A laboratory circulator tempers a 120 mm square, 5 mm thick copper plate. This part carries the water along the plate's underside.

- Water: 1 L/min at up to 1 bar, 15 to 50 °C. It has to exchange 10.5 W with the plate at about half a kelvin.
- A box 100 mm square with 8 mm corner radii sits centred under the plate. The part must pass outside it without touching and stay under the plate's rim on the left, right and rear.
- The front edge's middle is taken by a temperature probe.
- The plate's underside gets a round groove along the tube's path, 7.94 mm in diameter and 1.2 mm deep. The tube is soldered into it with a 0.05 mm gap at the top.
- Both connections face the front and take 1/4 inch push-in fittings, which need at least 20 mm of free straight length beyond the plate.
- On the rear of the box a power socket reaches up to 9 mm below the plate.
- 20 a year.

The fittings settle the tube: 1/4 inch, 6.35 mm outside, with a 0.8 mm wall. I choose soft copper because it bends by hand tool and solders straight to the copper plate.

One U with two bends goes round the box and leaves the front free for the probe. Its sides lie 55 mm from the centre. The inner face is then 1.8 mm outside the box and the outer face 1.8 mm inside the plate's edge. The 13 mm bend radius shares its centre with the box's corner radius, so the 1.8 mm gap stays the same round the corner.

The tube runs about 330 mm under the plate, for which I estimate 20 W/K, or 0.5 K at 10.5 W. Both ends run 25 mm past the front edge and stay plain, with a 0.3 mm chamfer that eases them into the fittings' seals.

CAD program (FreeCAD, mm):

```python
"""Water loop. The origin is under the plate's middle, level with the tube's axis, 2 mm below the plate's underside; the front is -Y."""

import math

import FreeCAD as App
import Part
from FreeCAD import Vector

PLATE = 120
LOOP_D, LOOP_WALL = 6.35, 0.8  # 1/4 in copper tube; its plain ends take 1/4 in push-in or compression fittings
LOOP_W, LOOP_R, LOOP_END = 110, 13, 25
LEAD_IN = 0.3

side, front = LOOP_W / 2, -PLATE / 2 - LOOP_END


def loop_path(z):
    """A U under the left, rear and right rim, open to the front."""
    start = side - LOOP_R
    middle = start + LOOP_R * math.sqrt(0.5)
    return Part.Wire([
        Part.makeLine(Vector(-side, front, z), Vector(-side, start, z)),
        Part.Arc(Vector(-side, start, z), Vector(-middle, middle, z), Vector(-start, side, z)).toShape(),
        Part.makeLine(Vector(-start, side, z), Vector(start, side, z)),
        Part.Arc(Vector(start, side, z), Vector(middle, middle, z), Vector(side, start, z)).toShape(),
        Part.makeLine(Vector(side, start, z), Vector(side, front, z)),
    ])


def sweep_circle(path, radius):
    """A solid round bar along the path."""
    profile = Part.Wire(Part.makeCircle(radius, Vector(-side, front, 0), Vector(0, 1, 0)))
    return path.makePipeShell([profile], True, False)


path = loop_path(0)
loop = sweep_circle(path, LOOP_D / 2).cut(sweep_circle(path, LOOP_D / 2 - LOOP_WALL))

# The outer edges of the two ends
ends = [
    e for e in loop.Edges
    if abs(e.CenterOfMass.y - front) < 0.01 and e.Length > math.pi * (LOOP_D - LOOP_WALL)
]
loop = loop.makeChamfer(LEAD_IN, ends)

result = loop
Part.show(result)
```
